- Lowest length of an upright vacuum line that links a microscope's ion pumps to its specimen chamber during a bake.
- Datum: the axis of the chamber's branch, where it crosses the pipe's axis.
- Two branch tubes, 18 mm outside and 16 mm inside, enter from the front: one at the datum for the chamber, one 126 mm higher for a gauge. Both end 2 mm short of the pipe's axis.
- A thin bellows, 19.5 mm outside and 15 mm inside, begins 176 mm above the datum. The lower end is closed by a disc.
- The heads of the branches' flange screws end 35.5 mm in front of the pipe's axis; a hex key must get between.
- Outside air presses with 0.1 N/mm² and pushes the pipe towards the bellows with 0.1 × π/4 × 17.25² = 23 N.
- High vacuum inside, baked at 150 °C, all joints leak-tight. Quantity: 100 a year.

Everything here joins by welding and is baked, so I use 304L tube, sawn to length and drilled twice, with a turned 304L ring welded on top.

**Tube, 22 × 1.5 mm.** The 19 mm bore lets the 18 mm branches enter. Past each branch about 180 mm² stays open, close to the 201 mm² of the branch itself. The 22 mm outside leaves 35.5 − 11 = 24.5 mm in front for the key. Air stresses the wall by only 0.1 × 11/1.5 = 0.7 MPa.

**Ring, 22 mm outside, 16 mm inside, 2 mm thick.** It carries the bellows. The bare tube's end would be lapped by only (19.5 − 19)/2 = 0.25 mm all round, and by 0.1 mm if the wall is 10% thin, which is too little for a leak-tight weld. The bellows laps the ring by (19.5 − 16)/2 = 1.75 mm.

**Length, 192 mm.** It runs from 16 mm below the datum to the bellows: 190 mm of tube, and the ring, which fills the last 2 mm. The lower 16 mm leaves 7 mm between the branch's hole and the end disc, so the two welds stay apart.

**Holes.** Two of 18 mm, 126 mm apart, go through the front wall only. The rear wall stays whole, with nothing more to seal.

CAD program (OpenSCAD, mm):

```openscad
// Bypass pipe. Heights are the microscope's: the datum lies at z = 955. The front looks along -y.

$fn = 96;
eps = 0.01;

HAND_VALVE_Z = 1223;
BYPASS_D = 18;
BYPASS_LOW = [955, 1081];
BYPASS_TUBE = [22, 19];
BYPASS_TEE = [23, 32];
LINE_BELLOWS = [19.5, 15, 69];  // the bellows on the upper end: outside, inside, length
BELLOWS_RING = [16, 2];  // welded on top of the tube to carry the bellows: inside, thickness

BYPASS_JOINT_Z = HAND_VALVE_Z - BYPASS_TEE[0] - LINE_BELLOWS[2];
ends = [BYPASS_LOW[0] - 16, BYPASS_JOINT_Z];
branches = BYPASS_LOW;

module rod(d, z0, z1) {
    translate([0, 0, z0])
        cylinder(d = d, h = z1 - z0);
}

difference() {
    rod(BYPASS_TUBE[0], ends[0], ends[1]);
    rod(BYPASS_TUBE[1], ends[0] - eps, ends[1] - BELLOWS_RING[1]);
    rod(BELLOWS_RING[0], ends[1] - BELLOWS_RING[1] - eps, ends[1] + eps);
    for (z = branches)
        translate([0, 0, z])
            rotate([90, 0, 0])
                rod(BYPASS_D, 0, 12);
}
```
